A toothed pulley on a motor shaft needs a rim on each side to keep its belt on.

- Pulley: 43.4 outside, 17 wide between its end faces. At each end a hub of 36 diameter stands out 1.5.
- Fixing: after this part is slid on, the hub's outermost 0.5 is spread to 37.2 diameter to hold it.
- Belt: 15 wide; its back runs at 46.8 diameter. It may touch the rim lightly at 3,000 rpm and must not climb it or be cut by it.
- The motor is taken out with its pulley through an opening 50 wide.
- Two for each machine, 2,000 a year.

The hub leaves 1.5 - 0.5 = 1 mm for the flange, so it is cut from 1 mm 5052-H32 sheet, which takes a bend without cracking. A laser cuts the ring, a press tool flares and trims the rim, and tumbling takes off the burrs before anodising.

The hole is 36.3, an easy fit on the 36 hub but well covered by the 37.2 bead. The outside is 48: the rim stands 0.6 above the belt's back all round, and still passes the 50 opening with 1 each side.

The ring is flat out to about 43.5 diameter, just past the tooth tips, so it seats fully on the pulley's end. From there it leans 15° away from the belt, over a bend of R2. A belt that wanders meets a slope that leads it back, not a sharp edge.

CAD program (FreeCAD, mm):

```python
"""Pulley flange. Origin: the face on the pulley; the rim flares toward +Z."""

from math import radians, sin, cos, tan
import FreeCAD as App
import Part
from FreeCAD import Vector

FLANGE_D = 48
FLANGE_HOLE = 36.3
FLANGE_T = 1
FLARE_D, FLARE_ANGLE, FLARE_R = 44, 15, 2  # leads the belt in


def flange_line(inner_r, outer_r, t=0):
    """A face of the flange in radius and height, t from the face toward the belt."""
    slope = radians(FLARE_ANGLE)
    knee = FLARE_D / 2 - t * tan(slope / 2)
    radius = FLARE_R - t
    setback = radius * tan(slope / 2)
    centre = Vector(knee - setback, 0, t + radius)
    bend_start = Vector(knee - setback, 0, t)
    bend_mid = centre + Vector(sin(slope / 2), 0, -cos(slope / 2)) * radius
    bend_end = centre + Vector(sin(slope), 0, -cos(slope)) * radius
    return [
        Part.makeLine(Vector(inner_r, 0, t), bend_start),
        Part.Arc(bend_start, bend_mid, bend_end).toShape(),
        Part.makeLine(bend_end, Vector(outer_r, 0, t + (outer_r - knee) * tan(slope))),
    ]


near = flange_line(FLANGE_HOLE / 2, FLANGE_D / 2)
far = flange_line(FLANGE_HOLE / 2, FLANGE_D / 2, FLANGE_T)
inner = Part.makeLine(near[0].Vertexes[0].Point, far[0].Vertexes[0].Point)
outer = Part.makeLine(near[-1].Vertexes[-1].Point, far[-1].Vertexes[-1].Point)
profile = Part.Face(Part.Wire(near + [outer] + far[::-1] + [inner]))
flange = profile.revolve(Vector(0, 0, 0), Vector(0, 0, 1), 360)

result = flange
Part.show(result)
```
